This T-shaped body holds one robot joint. Datum: where the barrel's axis z meets the neck's axis x; the output is at −z.

- Gear stack: 110 mm across, seated at z = −27 by twelve M4 on a 102 mm circle from 15°; O-ring on its 86 mm step.
- Output seal: 112 × 5, outer face at −70.5.
- Stator: 85 mm, z −20 to 6; coils 5.5 mm longer each way.
- Bearing: 42 × 7 from z = 13, with a wave spring behind.
- Brake: 71 mm, on z = 24, three M3 on 64 mm from 0°.
- Board posts: M2.5, radius 41, at ±36° and ±120°.
- Cap: joint plane through z = 44, rising 15° toward x; M3 at radius 51, ±52° and ±130°.
- Neck: a 103.96 mm spigot seats at x = 59.8; sixteen radial M4 at x = 67.6, first 11.25° from z; 3 mm dowel at y = 47.4; O-ring on the spigot's 100 mm step; a silicone band, 11.3 mm wide, covers the screws flush with the neck.

A harness passes from neck to boards. 204 N m peak, IP66, 3,000 a year.

Gear, stator and rear bearing must share one axis, so their seats are all bored from the output end. The rest is a hollow T, which suits A356 gravity die cast round a sand core.

Barrel and neck are both 116 mm across. That leaves 3 mm of wall round the 110 mm gear, and 4 mm round the cored room. A 7 mm web at z = 17 to 24 carries the bearing on one side and brake and posts on the other. The stator stops on a 0.8 mm ledge, and the bore runs on behind it for the end windings.

At 204 N m each gear screw holds 204 / (12 × 0.051) = 333 N. The blend between barrel and neck grows from 3.5 mm in the crotch to 22 mm on the flanks. The neck ends in a 4.5 mm lip with countersunk holes, over a ledge for the spigot. A window in the web lets the stator's leads through to the boards. The back has a shallow recess, at most 0.55 mm deep, which runs out to nothing toward the output.

The model, in FreeCAD:

```python
"""Large housing. T-shaped joint housing; with stock, its casting."""

import FreeCAD as App
import Part
from FreeCAD import Vector
from math import atan2, cos, degrees, radians, sin, sqrt, tan

SHOULDER_OFFSET = 144.8
SLANT = 15
RECESS_DEPTH = 0.6
BAND_GAP = 0.5
LEDGE_DEPTH = 2.2  # under a lip's shoulder
GLAND_WIDTH = 2
GLAND_DEPTH = 1.2
STATOR_LEDGE = 0.8
LEAD_IN = 0.4
STOCK = 1.2  # machining allowance on castings
PILLAR_ANGLES = (36, 120, -120, -36)
PILLAR_STUD = 4
LEAD_ANGLE = 152
PITCH = {2.5: 0.45, 3: 0.5, 4: 0.7}
CLEAR = {4: 4.5}
HEAD = {3: 5.5}  # ISO 4762

ORIGIN, X, Y, Z = Vector(0, 0, 0), Vector(1, 0, 0), Vector(0, 1, 0), Vector(0, 0, 1)


class Large:
    """J1 to J3. The origin is where the neck's axis (+x) meets the joint's; the cap is at +z, the output at -z."""
    r, top, seam, end, neck = 58, 72, 44, -71, 62
    mate = neck - SHOULDER_OFFSET  # shoulder of the piece that the output carries
    blend, crotch = 22, 3.5

    class recess:
        tip, tip_r, back = (-31, 15), 2.5, -27

    class cap_screw:
        d, r, near, far = 3, 51, (52, -52), (130, -130)

    lip_r = 56.5
    # everything from here on lies inside
    wall, spigot_r, ledge_r, ledge, brow = 4, 52, 44, 7, 7.5

    class lock:
        d, count, z = 4, 16, 5.6

    class dowel:
        d, length, r = 3, 8, 47.4

    class gear:
        r = 55

    class gear_screw:
        d, r, count, first = 4, 51, 12, 15

    class seal:
        r, width = 56, 5

    retainer_z, floor = -27, -12

    class bearing:
        r, width = 21, 7

    class motor:
        r, back = 42.5, 6

    web, web_z = 7, 24

    class brake:
        r, screw, screw_r = 35.5, 3, 32

    pillar_r = 41

    class wire:
        phase = 2.2  # AWG 16


def outline(*corners):
    """A closed outline on the XZ plane; a third number rounds that corner."""
    points = [Vector(c[0], 0, c[1]) for c in corners]
    bends = []
    for k, (corner, p) in enumerate(zip(corners, points)):
        if len(corner) == 3:
            radius = corner[2]
            before = (points[k - 1] - p).normalize()
            after = (points[(k + 1) % len(points)] - p).normalize()
            half = before.getAngle(after) / 2
            middle = (before + after).normalize()
            bends.append((p + before * (radius / tan(half)),
                          p + middle * (radius / sin(half) - radius),
                          p + after * (radius / tan(half))))
        else:
            bends.append((p,))
    edges = []
    for k, bend in enumerate(bends):
        edges.append(Part.LineSegment(bends[k - 1][-1], bend[0]).toShape())
        if len(bend) == 3:
            edges.append(Part.Arc(*bend).toShape())
    return Part.Face(Part.Wire(edges))


def turned(*corners):
    """Revolves an outline of (radius, z) about z."""
    return outline(*corners).revolve(ORIGIN, Z, 360)


def extruded(face, amount):
    """Extrudes a face on the XZ plane both ways."""
    return face.translated(Vector(0, -amount, 0)).extrude(Vector(0, 2 * amount, 0))


def polar(r, angle, z=0):
    return Vector(r * cos(radians(angle)), r * sin(radians(angle)), z)


def spaced(count, first=None):
    return [(180 / count if first is None else first) + 360 / count * k for k in range(count)]


def from_above(r, angles, z):
    return [App.Placement(polar(r, a, z), App.Rotation()) for a in angles]


def from_below(r, angles, z):
    return [App.Placement(polar(r, a, z), App.Rotation(X, 180)) for a in angles]


def radial(r, angles, z):
    return [App.Placement(polar(r, a, z), App.Rotation(Z, a) * App.Rotation(Y, 90)) for a in angles]


def along_neck(x):
    return App.Placement(Vector(x, 0, 0), App.Rotation(Y, 90))


def holes(places, d, depth, kind="drill", sink=0, counterbore=()):
    """Cutters for like holes. Each place is a mouth, with z out of the metal; depth is that of the full diameter or the thread."""
    r = d / 2
    # diameter of the drill, and how deep its point goes
    if kind == "tap":
        drill_d, point = d - PITCH[d], depth + 2 * PITCH[d]
    elif kind == "ream":
        drill_d, point = round(d - 0.1, 1), depth + 0.6
    else:
        drill_d, point = d, depth
    tip = drill_d / 2 / tan(radians(59))
    drill_r, point = round(drill_d, 2) / 2, point + tip

    wall = [(r, -depth)]
    if kind != "drill":
        wall += [(drill_r, -depth), (drill_r, tip - point)]
    mouth = [(r, 0.2)]
    if sink:
        mouth = [(sink / 2 + 0.2, 0.2), (r, r - sink / 2)]
    if counterbore:
        wide, deep = counterbore
        mouth = [(wide / 2, 0.2), (wide / 2, -deep), (r, -deep)]
    cutter = turned((0, 0.2), *mouth, *wall, (0, -point))
    return [cutter.transformed(place.toMatrix()) for place in places]


def above_seam(s, above=0):
    """All that lies above the slanting seam, or above a plane parallel to it."""
    far, slope = 2 * s.r, tan(radians(SLANT))
    z = s.seam + above / cos(radians(SLANT))
    return extruded(outline((-far, z - far * slope), (far, z + far * slope), (far, 3 * far), (-far, 3 * far)), far)


def cap_angles(s):
    return s.cap_screw.near + s.cap_screw.far


def cap_seats(s):
    """The middles of the spot faces on which the cap's bosses stand."""
    return [p + Vector(0, 0, round(s.seam + p.x * tan(radians(SLANT)) - 1.6, 1))
            for p in (polar(s.cap_screw.r, a) for a in cap_angles(s))]


def tee(s):
    """Barrel and neck of one diameter. Their blend is tight in the crotch and widens toward the flanks."""
    def reach(w):
        return w + s.blend + (s.crotch - s.blend) * w / s.r

    far = 2 * s.r
    barrel = Part.makeCylinder(s.r, s.top - s.end, Vector(0, 0, s.end))
    barrel = barrel.cut(extruded(outline((0, -s.blend), (far, -reach(far)), (far, reach(far)), (0, s.blend)), far))
    neck = Part.makeCylinder(s.r, s.neck).transformed(along_neck(0).toMatrix())
    neck = neck.common(extruded(outline((s.blend, 0), (reach(far), -far), (reach(far), far)), far))
    skin = [f for f in barrel.Faces if isinstance(f.Surface, Part.Cylinder) or f.BoundBox.ZLength < 0.01]
    skin += [f for f in neck.Faces if isinstance(f.Surface, Part.Cylinder) or f.BoundBox.XLength < 0.01]
    quarter = (1, sqrt(0.5), 1)
    for side in (s.r, -s.r):
        flank = [Part.LineSegment(Vector(0, side, -s.blend), Vector(0, side, s.blend)).toShape()]
        for up in (1, -1):
            poles = [[Vector(w, y, up * reach(w)), Vector(w, y, up * w), Vector(reach(w), y, up * w)]
                     for w, y in ((s.r, 0), (s.r, side), (0, side))]
            surface = Part.BezierSurface()
            surface.increase(2, 2)
            for i, row in enumerate(poles):
                for j, pole in enumerate(row):
                    surface.setPole(i + 1, j + 1, pole, quarter[i] * quarter[j])
            skin.append(surface.toShape())
            curve = Part.BezierCurve()
            curve.setPoles(poles[-1])
            curve.setWeight(2, quarter[1])
            flank.append(curve.toShape())
        skin.append(Part.Face(Part.Wire(flank)))
    sewn = Part.makeCompound(skin)
    sewn.sewShape()
    return Part.Solid(sewn.Shells[0])


def housing_skin(s):
    """The housing's outside, as one solid."""
    (tip_x, tip_z), tip_r, slope = s.recess.tip, s.recess.tip_r, tan(radians(SLANT))

    def heading(angle):
        return Vector(cos(radians(angle)), 0, sin(radians(angle)))

    back = -s.r - 1
    upper_start = Vector(back, 0, tip_z + tip_r + (back - tip_x) * slope)
    tip_start = Vector(tip_x, 0, tip_z + tip_r)
    center = tip_start + heading(SLANT - 90) * tip_r
    tip_middle = center + heading(SLANT + 90 - 155 / 2) * tip_r
    tip_end = center + heading(SLANT + 90 - 155) * tip_r
    # the lower arc leaves the tip tangentially
    lower_end = Vector(back, 0, s.recess.back)
    chord = lower_end - tip_end
    tangent = SLANT - 155
    bend = degrees(atan2(chord.z, chord.x)) - tangent
    lower_middle = tip_end + heading(tangent + bend / 2) * (chord.Length / 2 / cos(radians(bend / 2)))
    recess = Part.Face(Part.Wire([
        Part.LineSegment(upper_start, tip_start).toShape(),
        Part.Arc(tip_start, tip_middle, tip_end).toShape(),
        Part.Arc(tip_end, lower_middle, lower_end).toShape(),
        Part.LineSegment(lower_end, upper_start).toShape()]))
    recess = extruded(recess, s.r).cut(
        turned((0, s.recess.back), (s.r + 0.3, s.recess.back), (s.r - RECESS_DEPTH, tip_z + 5), (0, tip_z + 5)))
    return tee(s).cut(above_seam(s)).cut(recess)


def bosses(s, spread, outer_r):
    """The bosses of the cap screws, each run out into the wall."""
    x, w, z = s.cap_screw.r, (HEAD[s.cap_screw.d] + spread) / 2, s.floor
    end = Part.Arc(Vector(x, w, z), Vector(x - w, 0, z), Vector(x, -w, z)).toShape()
    sides = Part.makePolygon([Vector(x, -w, z), Vector(x + 20, -w, z), Vector(x + 20, w, z), Vector(x, w, z)])
    boss = Part.Face(Part.Wire([end] + sides.Edges)).extrude(Vector(0, 0, s.top - s.floor))
    boss = boss.common(Part.makeCylinder(outer_r, s.top - s.end + 10, Vector(0, 0, s.end)))
    return [boss.rotated(ORIGIN, Z, a) for a in cap_angles(s)]


def pad_r(s):
    """The face behind the motor's pot, on which brake and pillars stand."""
    return s.cap_screw.r - HEAD[s.cap_screw.d] / 2 - 2.6


def rear_bearing_z(s):
    return s.web_z - 4 - s.bearing.width


def housing_room(s):
    """The cored room: round the motor's pot, behind it, and through the neck"""
    inside, pot_r, ledge_x = s.r - s.wall, s.motor.r + s.wall, s.neck - LEDGE_DEPTH - s.ledge
    neck = outline((0, 0), (s.neck, 0), (s.neck, s.ledge_r), (ledge_x, s.ledge_r),
                   (ledge_x - 3, inside - 1), (0, inside - 1)).revolve(ORIGIN, X, 360)
    neck = neck.cut(turned((0, s.end), (s.r + 0.2, s.end), (s.r + 0.2, s.floor + 3),
                           (pot_r + 3, s.floor + 3), (pot_r + 3, s.top), (0, s.top)))
    neck = neck.cut(above_seam(s, -s.brow))
    room = turned((pot_r, s.floor, 2), (inside, s.floor, 2), (inside, s.top), (0, s.top), (0, s.web_z),
                  (pad_r(s), s.web_z), (pad_r(s), s.web_z - 0.5), (pot_r, s.web_z - 1.5))
    room = room.fuse(neck).cut(bosses(s, 4.5, inside + 2))
    # window for the motor's leads
    length, width, height = pot_r - s.brake.r + 4, 6 * s.wire.phase, s.web_z - s.motor.back
    window = Part.makeBox(length, width, height,
                          Vector((s.brake.r + pot_r - length) / 2, -width / 2, s.motor.back + 3))
    window = window.makeFillet(2, [e for e in window.Edges if e.BoundBox.ZLength > height / 2])
    return room.fuse(window.rotated(ORIGIN, Z, LEAD_ANGLE)).removeSplitter()


def seal_shoulder(s):
    return s.end + 0.5 + s.seal.width


def retainer_step_r(s):
    """The step that carries the O-ring between retainer and housing, inside the gear's screws."""
    return s.motor.r + 0.5


def housing_bore(s):
    """Seats of output seal, gear, O-ring, stator and rear bearing, and the room round the end windings, all cut from the output end"""
    hub_r, hub_z, coil_r = s.bearing.r + 3, rear_bearing_z(s), s.motor.r - STATOR_LEDGE
    gland_r, roof = retainer_step_r(s) + GLAND_WIDTH, s.retainer_z + GLAND_DEPTH
    mouth = [(s.seal.r + LEAD_IN, s.end), (s.seal.r, s.end + LEAD_IN), (s.seal.r, seal_shoulder(s)),
             (s.gear.r + 0.3, seal_shoulder(s)), (s.gear.r, seal_shoulder(s) + 0.3)]
    cut = [(s.gear.r, s.retainer_z), (gland_r, s.retainer_z), (gland_r, roof),
           (s.motor.r + LEAD_IN, roof), (s.motor.r, roof + LEAD_IN), (s.motor.r, s.motor.back),
           (coil_r, s.motor.back), (coil_r, hub_z), (coil_r - STOCK, hub_z)]
    cored = [(coil_r - STOCK, s.web_z - s.web, 1.5), (hub_r, s.web_z - s.web, 1.5), (hub_r, hub_z)]
    seat = [(s.bearing.r + LEAD_IN, hub_z), (s.bearing.r, hub_z + LEAD_IN),
            (s.bearing.r, s.web_z - 2.5), (s.bearing.r - 2, s.web_z - 2.5)]
    return turned((0, s.end), *mouth, *cut, *cored, *seat, (s.bearing.r - 2, s.web_z + 2), (0, s.web_z + 2))


def housing_holes(s):
    screw, through, frame = s.gear_screw, s.web + 1.2, along_neck(s.neck)
    gear_threads = holes(from_below(screw.r, spaced(screw.count, screw.first), s.retainer_z),
                         screw.d, 2 * screw.d + 1.2, "tap")
    brake_threads = holes(from_above(s.brake.screw_r, spaced(3, 0), s.web_z), s.brake.screw, through, "tap")
    pillar_threads = holes(from_above(s.pillar_r, PILLAR_ANGLES, s.web_z), 2.5, PILLAR_STUD + 1, "tap")
    cap_threads = holes([App.Placement(p + Vector(0, 0, 3), App.Rotation()) for p in cap_seats(s)],
                        s.cap_screw.d, 11.5, "tap", counterbore=(HEAD[s.cap_screw.d] + 0.5, 3))
    lock_screws = holes([frame * p for p in radial(s.lip_r, spaced(s.lock.count), s.lock.z)],
                        CLEAR[s.lock.d], s.lip_r - s.spigot_r + 0.5, sink=2.24 * s.lock.d + 0.4)
    dowel_seat = holes([frame * App.Placement(Vector(0, s.dowel.r, -LEDGE_DEPTH), App.Rotation())],
                       s.dowel.d, s.dowel.length / 2, "ream")
    return gear_threads + brake_threads + pillar_threads + cap_threads + lock_screws + dowel_seat


s = Large

# the lip, and the spigot's seat in it from the mouth down to the ledge
band_width = s.end - s.mate - BAND_GAP
frame = along_neck(s.neck).toMatrix()
lip = Part.makeCylinder(s.lip_r, LEDGE_DEPTH + band_width, Vector(0, 0, -LEDGE_DEPTH)).transformed(frame)
spigot_seat = turned((0, -LEDGE_DEPTH), (s.spigot_r, -LEDGE_DEPTH), (s.spigot_r, band_width - LEAD_IN),
                     (s.spigot_r + LEAD_IN + 0.2, band_width + 0.2), (0, band_width + 0.2)).transformed(frame)

housing = housing_skin(s).fuse(lip)
housing = housing.cut(housing_room(s))
housing = housing.cut(spigot_seat)
housing = housing.cut(housing_bore(s))
housing = housing.cut(housing_holes(s))

result = housing.removeSplitter()
Part.show(result)
```
